A sheet hood covers a motor on a robot's elbow and is open at the rear. Close it. Heights are from the hood's lower edge, widths from the inside of its near wall.

The hood is 163 mm wide and 105 mm high inside. Each side wall has holes for M5 screws at heights 18 and 86, 16 mm ahead of the rear edge. These can only be tightened from outside. A floor panel begins 25 mm ahead of the rear edge.

Two things mount on the closure:
- a cable support inside, on two M5 bolts at width 108, heights 24 and 36
- a cable-tie plate outside, on one M5 screw at width 15, height 86

The pull of the cables is light. The hood's top carries 10 kg, so its walls should not spread. The closure must be earthed through its screws. Oil mist and splash, but the motor and the plugs under the hood are sealed, and it drains below; 400 a year.

Screws driven from outside need threads that stay put inside, and the hood's walls need tying together. A shallow channel does both. I cut it by laser from 2.5 mm DC01 and bend up a lip at each side, with an inner radius of 2.5 mm.

It is 162 mm wide over the lips, 1 mm less than the distance between the walls, and 102 mm high, 3 mm short of the hood's top. The full 163 mm would leave no room for the powder coat: four layers of some 0.08 mm, on lips and walls, would make it 0.3 mm too wide, and the bends might add to that. At 162 mm some 0.7 mm is left for the bends, and the screws draw walls and lips together. The lips reach 24 mm forward and stop 1 mm before the floor panel. Each has two 6.4 mm holes for clinched M5 nuts, 16 mm from the rear face, well clear of the bend.

A fifth clinch hole takes the tie plate, whose screw also comes from outside. The cable support gets two plain 5.5 mm holes. The nuts are pressed in before powder coating and their threads plugged against the powder, so screws that cut through the coat complete the earth path.

The part in CadQuery (millimetres):

```python
"""Hood back. Height runs toward -x from the hood's lower edge at x = -100, width toward +y from the near wall's inside at y = -63; z = 0 is the rear face, and the lips point forward, toward +z."""

import cadquery as cq

CLEARANCE = {3: 3.4, 4: 4.5, 5: 5.5, 6: 6.6, 8: 9, 10: 11, 12: 13.5}
CLINCH_SHANK = (6.4, 0.9)

ELBOW_RISE = 130
SUPPORT_R = 48
SUPPORT_SCREWS = [(SUPPORT_R, -6), (SUPPORT_R, 6)]
CASE_NEAR = -63
CASE_FAR = 100
SHEET = 2.5
HOOD_X = (-205, 42)
HOOD_Z = (100, 205)
LIP = 24  # of the hood's back and floor
LID_PLAY = 0.5  # off each of the hood's walls, for the powder coat and the bends
LID_NEAR, LID_FAR = CASE_NEAR + LID_PLAY, CASE_FAR - LID_PLAY  # the lips' outer faces
BACK_HIGH = 102
BACK_SCREWS = [(HOOD_X[0] + 16, 118), (HOOD_X[0] + 16, 186)]
BACK_LIP_SCREWS = [(-z, x - HOOD_X[0]) for x, z in BACK_SCREWS]
HOOD_SUPPORT_AT = (-ELBOW_RISE, -3)
HOOD_SUPPORT_SCREWS = [(HOOD_SUPPORT_AT[0] - y, HOOD_SUPPORT_AT[1] + x) for x, y in SUPPORT_SCREWS]
TIE_PLATE_SCREW = [(-186, -48)]

# a channel along x whose lips stand up inside the hood's sides; inner radii are one thickness
back = (
    cq.Workplane("YZ", origin=(-HOOD_Z[0] - BACK_HIGH, 0, 0))
    .polyline([
        (LID_NEAR, LIP),
        (LID_NEAR, 0),
        (LID_FAR, 0),
        (LID_FAR, LIP),
        (LID_FAR - SHEET, LIP),
        (LID_FAR - SHEET, SHEET),
        (LID_NEAR + SHEET, SHEET),
        (LID_NEAR + SHEET, LIP),
    ])
    .close()
    .extrude(BACK_HIGH)
)
back = back.edges("|X").filter(lambda e: abs(e.Center().z - SHEET) < 0.01).fillet(SHEET)
back = back.edges("|X and <Z").fillet(2 * SHEET)

# clinch holes through both lips
back = (
    back.copyWorkplane(cq.Workplane("XZ", origin=(0, LID_NEAR, 0)))
    .pushPoints(BACK_LIP_SCREWS)
    .hole(CLINCH_SHANK[0])
)

# holes for the support and the tie plate
back = (
    back.copyWorkplane(cq.Workplane("XY", origin=(0, 0, SHEET)))
    .pushPoints(HOOD_SUPPORT_SCREWS)
    .hole(CLEARANCE[5])
    .copyWorkplane(cq.Workplane("XY", origin=(0, 0, SHEET)))
    .pushPoints(TIE_PLATE_SCREW)
    .hole(CLINCH_SHANK[0])
)

result = back
```
